The display board of a robotic mower hangs under its outer shell, and spray thrown up inside must not reach it; this part closes it off from below. Zero is the lower face of a frame on the shell, 2.2 mm wide, that runs round an opening of 64.8 x 96.8 mm; the origin is its centre, x forward. The board's underside is at -3 mm, and its plugs reach -7.8 mm.

Four bosses end at -1.35 mm, at x = ±39 and y = ±30 mm. They take 2.9 x 9.5 mm screws, but the roof is low at the rear: the holes are 7.8 mm deep in front and only 6.3 mm behind. One lead leaves forward at y = 16, another to the left at x = -12, each with a rubber grommet 8 mm high, which narrows from 8 mm wide at the top to 7 mm at the bottom. A metal lid lies at -15 mm. 20,000 a year.

A shallow tray does it, moulded in ABS with 2.2 mm walls, as no sun gets there. Its floor ends at -13.6 mm, 1.4 mm above the metal lid, and leaves about 3.6 mm under the plugs.

Round the top runs a flange 3.8 mm wide. Its ears land on the four bosses at -1.35 mm, so a 2 mm foam gasket between flange and frame is squeezed by a third, however hard the screws are driven.

The ears for the screws are 2.2 mm thick. In front, a 9.5 mm screw then goes 7.3 mm into its boss, which fits. At the rear it would hit the bottom of the hole and jack the cover off its gasket. So the rear ears have seats that stand 1.5 mm proud under the screw heads, and the same screw goes in only 5.8 mm. Two notches, open at the top, let the grommets slide in with their leads attached.

CAD program (CadQuery, mm):

```python
"""Display cover, in the mower's coordinates: the brief's origin lies at x = 8, y = 0, z = 169.95."""

import cadquery as cq

small_clear = 3.3
small_boss_d = 6
blend = 0.5  # the radius in a moulding's inside corners, as a share of its wall
case_size, case_z, case_t, case_rim = (64, 96), (156.4, 168.6), 2.2, 3.8  # the display board's cover
case_screws = [(-31, 30), (-31, -30), (47, 30), (47, -30)]
relief_size = 8
case_seat = 1.5
display_at = (8, 0, 167)
display_plugs = {"link": ("5 flat", 24, 16, 90), "rain": ("3 flat", -12, 40, 0)}

(floor, top), r = case_z, blend * case_t


def pad(x, y, length, width, radius, z, draft=1.0):
    """A rounded pad, drawn from the top down to z with its walls leaning in by the draft."""
    plan = cq.Sketch().rect(length, width).vertices().fillet(radius)
    return cq.Workplane("XY", origin=(x, y, top)).placeSketch(plan).extrude(z - top, taper=draft)


def case_block(grow, z):
    return pad(display_at[0], 0, case_size[0] + 2 * grow, case_size[1] + 2 * grow, 4 + grow, z)


# the shell's outside and its rim
body = case_block(case_t, floor).faces("<Z").edges().fillet(case_t + r)
body = body.union(case_block(case_rim, top - case_t))

# the inside corner between wall and rim
reach_x, reach_y = case_size[0] / 2 + case_t + 0.5, case_size[1] / 2 + case_t + 0.5
body = body.edges(
    cq.selectors.BoxSelector(
        (display_at[0] - reach_x, -reach_y, top - case_t - 0.1),
        (display_at[0] + reach_x, reach_y, top - case_t + 0.1),
        boundingbox=True,
    )
).fillet(r)

# the screw lugs, with a boss under each of the left-hand screws
(x0, lug_y), (x1, _) = case_screws[0], case_screws[2]
lugs = pad((x0 + x1) / 2, lug_y, x1 - x0 + 8, 10, 4, top - case_t)
bosses = (
    cq.Workplane("XY", origin=(0, 0, top - case_t - case_seat))
    .pushPoints(case_screws[:2])
    .circle(small_boss_d / 2)
    .extrude(case_t, taper=-1)
)
body = body.union(lugs).union(lugs.mirror("XZ")).union(bosses)

# the cavity
body = body.cut(case_block(0, floor + case_t).faces("<Z").edges().fillet(r))

# where the display board's two leads pass its cover's wall
half = relief_size / 2
notch_profile = (
    cq.Sketch()
    .polygon([(0.5 - half, -half), (half - 0.5, -half), (half, half), (-half, half), (0.5 - half, -half)])
    .vertices("<Y")
    .fillet(1)
)
notch = cq.Workplane("YZ", origin=(-1, 0, 0)).placeSketch(notch_profile).extrude(case_rim + 2)
link_y, rain_x = display_plugs["link"][2], display_plugs["rain"][1]
body = body.cut(notch.translate((display_at[0] + case_size[0] / 2, link_y, top - half)))
body = body.cut(
    notch.rotate((0, 0, 0), (0, 0, 1), 90).translate((display_at[0] + rain_x, case_size[1] / 2, top - half))
)

# the screw holes
holes = (
    cq.Workplane("XY", origin=(0, 0, floor))
    .pushPoints(case_screws)
    .circle(small_clear / 2)
    .extrude(top - floor)
)
result = body.cut(holes)
```
